Totes slide on a ledge that stands off from a robot arm's plate. Four of these pieces carry each ledge.

- Plate and ledge: parallel vertical faces 110.7 mm apart, each with a 6.6 mm hole on the piece's axis.
- Load: up to 100 N downward, acting as far as 113 mm from the plate.
- Two of the four pass between the strands of a running toothed belt, which leave 44 mm clear, centred on the axis. Beside the other two a pinion turns, its teeth 24 mm or more from the axis.
- The ledge must come off from the load's side while the pieces stay on the plate.
- Volume: 480 a year.

A round bar with a thread in each end meets all of this: one screw through the plate holds the post, another through the ledge holds the ledge, and each comes out alone. Being round, it has no position to set beside the belt.

The bar is 15.9 mm in 6061-T6, used at its stock diameter. Only the ends are faced to 110.7 mm, chamfered by 0.5 mm and tapped M6, 15 mm deep. That keeps the lathe time short for 480 pieces.

The joint at the plate decides the diameter. There the moment is 100 × 113 = 11,300 N mm, only 29 MPa in the bar, but the end face must not lift on one side. Round the 6.6 mm hole, that takes a clamp force of 8 × 11,300 × 15 / (15² + 6.6²) = 5 kN, which an M6 screw can give; a thinner post would ask for more. Between the belt's strands the post keeps 14 mm clear on either side.

CAD program (CadQuery, mm):

```python
"""Ledge post."""

import cadquery as cq

GA13 = 2.28
PITCH = {3: 0.5, 4: 0.7, 5: 0.8, 6: 1, 8: 1.25, 10: 1.5}
TIP_T = 6
MID_A = 22
PLATE_A = 2 * MID_A - TIP_T
LEDGE_A = (-104, -75, 17)
LEDGE_T = GA13
LEDGE_POST_D = 15.875
LEDGE_POST_THREAD = (6, 15)
LEDGE_POST_L = PLATE_A - LEDGE_A[1] - LEDGE_T


def tap(body, face, size, depth):
    """Blind threads, with the tap drill's hole three pitches deeper."""
    drill_d = round(size - PITCH[size] + 0.01, 1)
    return (
        body.faces(face)
        .workplane(origin=(0, 0, 0))
        .cboreHole(drill_d, size, depth, depth + 3 * PITCH[size])
    )


def make_ledge_post():
    bar = (
        cq.Workplane("XY")
        .circle(LEDGE_POST_D / 2)
        .extrude(LEDGE_POST_L)
        .edges("%CIRCLE")
        .chamfer(0.5)
    )
    bar = tap(bar, "<Z", *LEDGE_POST_THREAD)
    bar = tap(bar, ">Z", *LEDGE_POST_THREAD)
    return bar


result = make_ledge_post()
```
